A flame-cutting gantry runs on two rails, and at most supports this part sits between the rail and the steel girder below, in slag and dust; 2,000 are needed a year. Measured from the rail's centre line, the flat rail foot reaches 45 mm to each side, and a 16 mm high clip beside it stands on the same surface from 45 to 82 mm out, over 36 mm along the rail; rail and clips can be shifted 4 mm sideways. An M10x40 bolt 62 mm out on each side holds the clip and passes through this part and up to 4 mm of shims into a tapped girder cap, 10 mm thick and 175 mm wide, while a wheel presses down with up to 2 kN.

The part has to carry rail and clips on one level and still leave the bolts enough thread. I make it a flat S235 plate, laser-cut, tumbled and painted.

The bolt sets the thickness. Of its 40 mm, the clip takes 16 and the thickest shim pack 4. A 10 mm plate leaves 10 mm, which just fills the thread in the girder cap.

The clips set the width. Shifted fully outward, a clip reaches 86 mm from the centre line, so I use the girder's full 175 mm, or 87.5 mm a side. A length of 60 mm leaves 12 mm beyond the clip at each end. The wheel load hardly matters: 2,000 N over 90 x 60 mm is 0.4 MPa.

Two plain 11 mm holes pass the bolts. The plate is the same both ways up and either way round, so it can't be laid wrongly.

The model, in CadQuery:

```python
"""Rail pad."""

import cadquery as cq

BOTH = (-1, 1)
CLEAR = {3: 3.4, 4: 4.5, 5: 5.5, 6: 6.6, 8: 9, 10: 11}  # clearance holes, ISO 273
GIRDER_W = 175
PAD_W = 60
PAD_T = 10
CLIP_X = 62

t = PAD_T

result = (
    cq.Workplane("XY")
    .box(GIRDER_W, PAD_W, t, centered=(True, True, False))
    .edges("|Z")
    .fillet(3)
    .faces(">Z")
    .workplane(origin=(0, 0, t))
    .pushPoints([(s * CLIP_X, 0) for s in BOTH])
    .hole(CLEAR[10])
)
```
